- One of two identical pieces, the other turned 180°, that meet at two opposite corners as a see-through tube. The tube holds pipette tip decks and releases them one at a time. Heights from the bench.
- Stands on, and is steered by, a rim 126.8 x 88.8 mm at 82 mm.
- Decks: 119 x 81 x 1.5 mm, corners clipped 6.5 mm, 28 mm apart. The lowest one it carries rests at 100 mm. On lifting, the stack hangs with 6.6 N; a push of 40 N at most must pass one deck, which lands at 72 mm. Its tips then fill 107.7 x 71.7 mm up to 100 mm.
- A push plate follows, with sprung corners 81.6 mm across at x = 53 to 58 mm. It must not fall back out.
- A lift-off cap stands on top: rim at 274.5 mm, 127 x 89 mm, walls leaning in 2°, lower edge bevelled to 125.6 x 87.6 mm.
- 600,000 a year.

The wall itself can be the spring, so I form it from clear PET sheet, about 0.35 mm thick after forming. The piece wraps one corner and is drawn corner up. Both faces then lie at 45° to the draw, and ribs, ledges and catches release. Lips of 1.2 mm at its two edges are heat-sealed to the twin.

From the bottom, a skirt clears the rim by 0.6 mm a side, and a ledge stands on it. Above that, each face ramps down and inward at 23° from upright to a nose at 96 mm, 1.2 mm under a deck's edge. The face bows out to pass a deck, then closes clear of the tips, 4 mm below the next one.

The guide panels leave 0.7 mm a side. Ribs stiffen them, slanting so that no deck edge drops in. Dimples 0.9 mm high at x = 55.4 mm catch the push plate's corners by 0.5 mm and miss a centred, clipped deck. They can't hold the plate after the first refill: it then rests at 268 mm, 17.5 mm above the middle of the top dimples at 250.5 mm, and with these alone it could fall out if the open tower tipped over. A further pair won't fit, as a dimple takes 5.5 mm and only 4 mm of panel is left above the plate. So a level ridge, 5 mm long, 3.2 mm wide and as proud as the dimples, runs above each sprung corner at 271.3 mm. It catches the corner by the same 0.5 mm, about 0.6 mm above the resting plate, which clicks under it at the end of the first push. At the top, a ledge carries the cap, and fine beads in a leaning collar grip its long walls.

The model, in FreeCAD:

```python
"""Sleeve half."""

import FreeCAD as App
import Part
from FreeCAD import Vector
from math import asin, atan, cos, degrees, radians, sin, sqrt, tan

pitch = 28
deck_l = 119
inside_l, inside_w, sleeve_z, sleeve_top = 128, 90, 28, 283.5
sheet, form_draft, form_r, corner_r = 0.35, 20, 0.8, 1.4  # the wall as formed
lip = 1.2  # the halves are sealed along the edge of two opposite corners, which stand out by so much
seam_at, seam_step = (inside_l + inside_w) / sqrt(8), (inside_l - inside_w) / sqrt(8)  # those corners, along and across their mitres
sunk = 3.8  # sunk fields guide the decks; their mitred edges meet as a thin post at each corner
post_t, post_back, post_draft = 1.8, 0.6, 3  # the hollow in the post of a formed corner
rib_w, rib_proud, rib_r, rib_z, rib_count = 3.6, 0.3, 1.3, 110.5, 7
rib_rise = 2 * pitch / (inside_l + inside_w)  # the ribs meet at the corners and wind on round the tower
rib_start, rib_stop, rib_end_draft = {"side": -18, "end": -13}, -40.5, 50  # the lowest rib of a face and the highest are short
dimple_d, dimple_h, dimple_at = {"side": 5.5, "end": 3.5}, {"side": 0.9, "end": 0.6}, {"side": 55.4, "end": 37}
dimple_count = 6  # the push plate's fingers click past those of the sides; the decks' corners miss all
ridge_z, ridge_l, ridge_w = 271.3, 5, 3.2  # level ridges, as proud as the side dimples, hold the push plate after the first refill
bead = [(0.4, 31), (0.9, 32), (0.9, 33), (0, 35)]  # all round the skirt: how far out, how high
collar_in, collar_lean = 0.3, 2.5  # the collar leans in and hugs the cap
grip_up, grip_w, grip_h, grip_draft, grips = 5.5, 1.3, 0.35, 48, [(18.5, 30), (48.5, 15)]  # fine beads that hold the cap: middle, length
catch_z, catch_angle, catch_relief = 96, 23, 0.6  # nose of the ramp that runs along all four faces
catch_overlap = 1.2  # under each edge of a deck; the faces bow outward to pass it
skirt_gap = 0.6
base_h = 82
cap_l = 127
cap_z = 274.5
cap_h = 31
cap_lead = 0.7


def slope(angle):
    return tan(radians(angle))


def rounded(points, radii):
    """A closed wire through those corners, each with its own radius; 0 leaves a corner sharp."""
    edges, ends = [], []
    for k, (corner, r) in enumerate(zip(points, radii)):
        start = end = corner
        if r:
            back = (points[k - 1] - corner).normalize()
            onward = (points[(k + 1) % len(points)] - corner).normalize()
            turn = back.getAngle(onward) / 2
            start, end = corner + back * (r / tan(turn)), corner + onward * (r / tan(turn))
            middle = corner + (back + onward).normalize() * (r / sin(turn) - r)
        if ends:
            edges.append(Part.LineSegment(ends[-1], start).toShape())
        if r:
            edges.append(Part.Arc(start, middle, end).toShape())
        ends += [start, end]
    edges.append(Part.LineSegment(ends[-1], ends[0]).toShape())
    return Part.Wire(edges)


def slot(length, width, z):
    """The outline of a slot along x, centred on the z axis."""
    x, r = (length - width) / 2, width / 2
    curves = [
        Part.LineSegment(Vector(-x, r, z), Vector(x, r, z)),
        Part.Arc(Vector(x, r, z), Vector(x + r, 0, z), Vector(x, -r, z)),
        Part.LineSegment(Vector(x, -r, z), Vector(-x, -r, z)),
        Part.Arc(Vector(-x, -r, z), Vector(-x - r, 0, z), Vector(-x, r, z)),
    ]
    return Part.Wire([curve.toShape() for curve in curves])


def bar(foot, top, height):
    """A drafted bar with round ends; foot and top are its length and width at z = 0 and at that height."""
    return Part.makeLoft([slot(*foot, 0), slot(*top, height)], True, True)


def ribs(kind, skin):
    """The ribs of a "side" or "end" face, mitred at the corners. They slant, so that no deck drops into one.
    x runs across the face, y up the tower and z outward from the inside of the skirt."""
    half, angle, height = (inside_l if kind == "side" else inside_w) / 2, atan(rib_rise), sunk + rib_proud + skin
    past, width = half + 2 * sunk, rib_w + 2 * skin * slope(45 - form_draft / 2)
    row = []
    for k, (left, right) in enumerate([(rib_start[kind], past), *[(-past, past)] * (rib_count - 2), (-past, rib_stop)]):
        x, length = (left + right) / 2, (right - left) / cos(angle) + 2 * skin * slope(45 - rib_end_draft / 2)
        foot = (length + 2 * height * slope(rib_end_draft), width + 2 * height * slope(form_draft))
        rib = bar(foot, (length, width), height)  # its round end slopes gently
        rib = rib.makeFillet(rib_r + skin, [edge for edge in rib.Edges if edge.BoundBox.ZMin > height / 2])
        rib.Placement = App.Placement(
            Vector(x, rib_z + k * pitch + x * rib_rise, -sunk), App.Rotation(Vector(0, 0, 1), degrees(angle))
        )
        row.append(rib)
    low = half - 2 * sunk
    corners = [(-low, -2 * sunk), (low, -2 * sunk), (past, 2 * sunk), (-past, 2 * sunk), (-low, -2 * sunk)]
    mitres = Part.Face(Part.makePolygon([Vector(x, 0, z) for x, z in corners])).extrude(Vector(0, sleeve_top, 0))
    return Part.makeCompound(row).common(mitres)


def sleeve_body(skin=0, margin=0):
    """The room inside the sleeve with a skin of that thickness on it, and the features of the two faces that one half has."""
    faces = {
        "side": App.Placement(Vector(0, -inside_w / 2, 0), App.Rotation(Vector(1, 0, 0), 90)),
        "end": App.Placement(Vector(inside_l / 2, 0, 0), App.Rotation(Vector(1, 1, 1), 120)),
    }
    ledge = slope(form_draft)
    low = base_h - skirt_gap * ledge  # this ledge stands on the base
    high = cap_z + ((inside_l - cap_l) / 2 + cap_lead) * ledge  # the cap stands on this one
    nose = (inside_l - deck_l) / 2 + catch_overlap
    heel, ramp_z = nose - catch_relief, catch_z + (nose - sunk) / slope(catch_angle)
    section = [(-sunk, 0), (-sunk, low - 2 * sunk), (sheet, low + sheet * ledge), (heel, low + heel * ledge), (nose, catch_z), (sunk, ramp_z),
               (sunk, high - sunk * ledge), (-sunk, high + sunk * ledge), (-sunk, cap_z + cap_h)]  # how far in, how high
    collar = [(-collar_in - (z - high + sunk / 2) * slope(collar_lean), z) for z in (high - sunk / 2, sleeve_top + margin)]

    waists = []
    for across in (inside_l, inside_w):  # ledges, catches and fields
        points = [Vector(way * (across / 2 - depth), inside_l, z) for way in (1, -1) for depth, z in section[::way]]
        radii = [form_r if depth > 0 else 0 for way in (1, -1) for depth, z in section[::way]]
        waist = Part.Face(rounded(points, radii))
        if skin:
            waist = waist.makeOffset2D(skin)
        waists.append(waist.extrude(Vector(0, -2 * inside_l, 0)))
    body = waists[0].common(waists[1].rotated(Vector(0, 0, 0), Vector(0, 0, 1), 90))

    tip, tip_y = post_t / 2 + skin, skin - post_back
    foot, foot_y = tip + 2 * nose * slope(post_draft), tip_y - 2 * nose
    points = [Vector(-foot, foot_y, 0), Vector(foot, foot_y, 0), Vector(tip, tip_y, 0), Vector(-tip, tip_y, 0)]
    post = Part.Face(rounded(points, [0, 0, tip, tip])).extrude(Vector(0, 0, high - low + 2 * sunk))
    post.Placement = App.Placement(
        Vector(inside_l / 2, -inside_w / 2, low - sunk), App.Rotation(Vector(0, 0, 1), -135)
    )
    body = body.fuse(post)

    for kind, face in faces.items():
        row = ribs(kind, skin)
        row.Placement = face
        body = body.fuse(row)

    outlines = []  # skirt, bead, corners and collar
    for out, z in [(bead[0][0], sleeve_z - margin), *bead, (0, base_h), *[(rib_proud + 0.1, z) for z in (catch_z, high - sunk)], *collar]:
        x, y = inside_l / 2 + out + skin, inside_w / 2 + out + skin
        outlines.append(rounded([Vector(x, y, z), Vector(-x, y, z), Vector(-x, -y, z), Vector(x, -y, z)], [corner_r + skin] * 4))
    body = body.common(Part.makeLoft(outlines, True, True))

    leaning = faces["side"] * App.Placement(
        Vector(0, collar[0][1], skin - collar_in), App.Rotation(Vector(1, 0, 0), -collar_lean)
    )
    grip_in = 2 * grip_h * slope(grip_draft)
    for x, length in grips:
        long, wide = length - skin, grip_w - 2 * skin * slope(45 - grip_draft / 2)
        for way in (-1, 1):
            grip = bar((long, wide), (long - grip_in, wide - grip_in), -grip_h)
            grip.Placement = leaning * App.Placement(
                Vector(way * x, cap_z + grip_up - collar[0][1], 0), App.Rotation()
            )
            body = body.cut(grip)

    for kind, face in faces.items():
        height = dimple_h[kind]
        ball_r = (dimple_d[kind] ** 2 / 4 + height ** 2) / (2 * height) - skin
        dimples = Part.makeCompound([
            Part.makeSphere(
                ball_r,
                Vector(way * dimple_at[kind], rib_z + k * pitch, skin - sunk - height + ball_r),
                Vector(0, 0, 1),
                -90,
                degrees(asin(height / ball_r - 1)),
                360,
            )
            for way in (-1, 1)
            for k in range(dimple_count)
        ])
        dimples.Placement = face
        body = body.cut(dimples)

    height = dimple_h["side"]
    ridge_in, thinner = 2 * height * slope(grip_draft), 2 * skin * slope(45 - grip_draft / 2)
    long, wide = ridge_l - thinner, ridge_w - thinner
    for way in (-1, 1):
        ridge = bar((long, wide), (long - ridge_in, wide - ridge_in), -height)
        ridge.Placement = faces["side"] * App.Placement(
            Vector(way * dimple_at["side"], ridge_z, skin - sunk), App.Rotation()
        )
        body = body.cut(ridge)
    return body


def beyond_seams(skin=0, reach=lip, margin=0):
    """All that lies behind the two seams, which run along the mitres of opposite corners."""
    far = seam_at + reach
    points = [(-far, seam_step - skin), (0, seam_step - skin), (0, -seam_step - skin), (far, -seam_step - skin), (far, far), (-far, far)]
    outline = Part.makePolygon([Vector(x, y, 0) for x, y in points + points[:1]])
    beyond = Part.Face(outline).extrude(Vector(0, 0, sleeve_top - sleeve_z + 2 * margin))
    beyond.Placement = App.Placement(Vector(0, 0, sleeve_z - margin), App.Rotation(Vector(0, 0, 1), 45))
    return beyond


half = (
    sleeve_body(skin=sheet)
    .fuse(beyond_seams(skin=sheet))
    .cut(beyond_seams(reach=2 * lip, margin=1))
    .cut(sleeve_body(margin=1))
    .removeSplitter()
)

result = half
Part.show(result)
```
